Two light bars, one of them ultraviolet, hang at the top rear of a −40 °C chamber, and this part carries them and keeps their direct light out of the operator's eyes at the window in front. Taking x to the right from the chamber's middle, y rearward and z up from the underside of the plastic rim it hangs from, the bars are each 180 × 12 × 10 mm, are glued to this part, run from x −20 to 160 and are centred on y 179 and 193; M3 screws come down through the rim at x −30 and 190, y 188. The window opening ends at y 168, an evaporator cover begins at y 200.2, and the side walls are at x ±230. It meets meltwater and 70% ethanol; 200 a year.

An angle does both jobs: a flat flange under the rim for the bars, and a lip in front of them. I cut it from 1.5 mm stainless 304, which stands water, ethanol and UV, and bend it once.

The flange runs from the lip back to y 200, just short of the evaporator cover. The lip stands at y 170, behind the window opening, and hangs 32 mm down. The bars end 11.5 mm below the rim, so the lip reaches 20.5 mm lower than they do, and light that passes under it is already heading down into the chamber.

The part is 250 mm long, so both screws lie outside the bars. Its 4.2 mm holes take pressed-in M3 nuts, because nobody can hold a loose nut up there. They must be the hardened stainless kind made for stainless sheet: ordinary ones are too soft to bite into 304. The lip's lower corners are cut off at a slant.

The model, in OpenSCAD:

```openscad
// Lamp shade.

$fn = 96;

eps = 0.01;

t = 1.5;             // sheet thickness
span = [-45, 205];   // along x
back = 170;          // middle of the upright leg, in y
front = 200;
bottom = -32;
screw_d = 4.2;
SHADE_SCREWS = [for (x = [-30, 190]) [x, 188, 0]];

function arc(c, r, from, to, n = $fn / 4) =
    [for (i = [0 : n]) let (a = from + (to - from) * i / n) c + r * [cos(a), sin(a)]];

// Section of the sheet in y and z; the inside bend radius is in thicknesses.
module folded(radius = 1) {
    inner = radius * t;
    outer = inner + t;
    c = [back - t / 2 + outer, -outer];
    polygon(concat(
        [[front, 0]],
        arc(c, outer, 90, 180),
        [[back - t / 2, bottom], [back + t / 2, bottom]],
        arc(c, inner, 180, 90),
        [[front, -t]]
    ));
}

// Front view of the shade, with its lower corners cut away.
module outline() {
    polygon([[-45, 0], [-45, -10], [-20, bottom], [180, bottom], [205, -10], [205, 0]]);
}

difference() {
    intersection() {
        translate([span[0], 0, 0])
            rotate([90, 0, 90])
                linear_extrude(span[1] - span[0])
                    folded();
        translate([0, 210, 0])
            rotate([90, 0, 0])
                linear_extrude(50)
                    outline();
    }
    for (p = SHADE_SCREWS)
        translate(p - [0, 0, t + eps])
            cylinder(d = screw_d, h = t + 2 * eps);
}
```
